A printer lifts its gantry by four corners. At two of them, diagonally opposite, this part joins the corner plate to an upright guide carriage and a lifting belt. 1,000 a year.

Datum: on the plate's top, midway between two M5 screws; y toward the rail, x away from the belt, in mm.
- M5 screws at y ±8, tightened from above. A metal sleeve round each, 7.5 across and 11 high, carries the clamping load and locates the part. Its foot, 8.8 across, stands in the plate's counterbore, so it enters the part from below.
- Carriage: upright face at y 13.25, 20 wide and 29.9 high, or 39.9 with its end caps, centred at height 20. M3 threads, 3 deep, at x ±7.5 and heights 12 and 28, reached from the opposite side.
- Belt clamp: on the face x = −10, M3 screws at y 0, heights 4.5 and 19. The belt runs just beyond it.
- Loads: 16 N lift, 30 N level.
- Air up to 60 °C. No money for tooling.

The loads are small, but cuts are needed from the top, the foot and two sides. Milling would take four set-ups, and there is no money for a mould. I print it in ASA, which stays hard well above 60 °C.

The block is 20 × 26.5 × 40, to back the whole carriage. The sleeves press into 7.4 bores through the lowest 11 mm. Above them the bores widen to 8.8 for the screw heads and key. The M5 load goes through metal, so the plastic can't creep under it.

The carriage's M3 screws pass right through, with heads sunk 4 deep. Their 15 mm spacing nearly fills the width, so the head pockets break through the flanks by 0.35. These heads do bear on plastic and must be tightened lightly.

The belt's side has two holes, 4 across and 5 deep, for heat-set M3 inserts. The top also has two small pockets and a slit between the bores, and the head side two 2.5 mm eyes.

CAD program (FreeCAD, mm):

```python
"""Z joint A. Rear right and front left. An MGN9H block lies on its +y face; the inserts in its -x face take the printer's Z belt clamp."""

import FreeCAD as App
import Part
from FreeCAD import Vector

MGN9_SCREWS = (16, 15)  # the block's M3 pattern, along and across
PLATE_CHAMFER = 1
LEAD_IN = 0.3
M3_CLEAR = 3.4
CORNER_SCREWS = 16
Z_WIDE, Z_LONG, Z_HIGH, Z_CHAMFERS = 20, 26.5, 40, (3.5, 2.5)
Z_BORE, Z_FLOOR, Z_HEAD, Z_HEAD_DEEP = 8.8, 11, 5.7, 4
Z_TIE, Z_TIE_X, Z_TIE_DEEP, Z_SLIT, Z_EYE, Z_EYE_PITCH = (2.5, 4.5), 3.6, 6, 1, 2.5, 6
INSERT, INSERT_LONG, INSERT_HEIGHTS = 4, 4, (4.5, 19)
Z_FLARE, Z_EDGE = 4, 0.5
Z_SLEEVE_HOLE = 7.4

X, Y, Z = Vector(1, 0, 0), Vector(0, 1, 0), Vector(0, 0, 1)

half, (inner, outer) = Z_WIDE / 2, Z_CHAMFERS
front = -Z_LONG / 2
corners = [(-half, 0), (half, 0), (half, Z_HIGH - outer), (half - outer, Z_HIGH), (inner - half, Z_HIGH), (-half, Z_HIGH - inner)]
profile = Part.makePolygon([Vector(x, front, z) for x, z in corners + corners[:1]])
joint = Part.Face(profile).extrude(Vector(0, Z_LONG, 0))

# The top edge of the -y face
edges = [e for e in joint.Edges
         if abs(e.CenterOfMass.y - front) < 1e-4 and abs(e.CenterOfMass.z - Z_HIGH) < 1e-4]
joint = joint.makeChamfer(PLATE_CHAMFER, edges)

# Pockets for the belt tie, with chamfered rims
tie_floor = Z_HIGH - Z_TIE_DEEP
for k in (-1, 1):
    corner = Vector(k * Z_TIE_X - Z_TIE[0] / 2, -Z_TIE[1] / 2, tie_floor)
    joint = joint.cut(Part.makeBox(*Z_TIE, Z_TIE_DEEP, corner))
edges = [e for e in joint.Edges
         if abs(e.CenterOfMass.z - Z_HIGH) < 1e-4
         and abs(e.CenterOfMass.x) < Z_TIE_X + Z_TIE[0]
         and abs(e.CenterOfMass.y) < Z_TIE[1]]
joint = joint.makeChamfer(Z_EDGE, edges)

cutters = []

# Sleeve holes and their bores, joined by a slit with flared ends
for k in (-1, 1):
    y = k * CORNER_SCREWS / 2
    cutters.append(Part.makeCylinder(Z_SLEEVE_HOLE / 2, Z_HIGH, Vector(0, y, 0), Z))
    cutters.append(Part.makeCylinder(Z_BORE / 2, Z_HIGH - Z_FLOOR, Vector(0, y, Z_FLOOR), Z))
cutters.append(Part.makeBox(Z_SLIT, CORNER_SCREWS, Z_TIE_DEEP, Vector(-Z_SLIT / 2, -CORNER_SCREWS / 2, tie_floor)))
flare = Part.makeBox(Z_FLARE, Z_FLARE, Z_TIE_DEEP, Vector(-Z_FLARE / 2, -Z_FLARE / 2, tie_floor))
flare = flare.rotated(Vector(0, 0, 0), Z, 45)
for k in (-1, 1):
    cutters.append(flare.translated(Vector(0, k * (CORNER_SCREWS - Z_BORE + Z_FLARE / 2) / 2, 0)))
for k in (-1, 1):
    cutters.append(Part.makeCone(Z_SLEEVE_HOLE / 2 + LEAD_IN, Z_SLEEVE_HOLE / 2, LEAD_IN, Vector(0, k * CORNER_SCREWS / 2, 0), Z))

# Block screws and eyes, from the -y face
for i in (-1, 1):
    for k in (-1, 1):
        start = Vector(i * MGN9_SCREWS[1] / 2, front, Z_HIGH / 2 + k * MGN9_SCREWS[0] / 2)
        cutters.append(Part.makeCylinder(M3_CLEAR / 2, Z_LONG, start, Y))
        cutters.append(Part.makeCylinder(Z_HEAD / 2, Z_HEAD_DEEP, start, Y))
for k in (-1, 1):
    cutters.append(Part.makeCylinder(Z_EYE / 2, Z_HEAD_DEEP, Vector(k * Z_EYE_PITCH / 2, front, Z_HIGH / 2), Y))

# Insert holes, from the -x face
for z in INSERT_HEIGHTS:
    cutters.append(Part.makeCylinder(INSERT / 2, INSERT_LONG + 1, Vector(-half, 0, z), X))

for cutter in cutters:
    joint = joint.cut(cutter)

result = joint.removeSplitter()
Part.show(result)
```
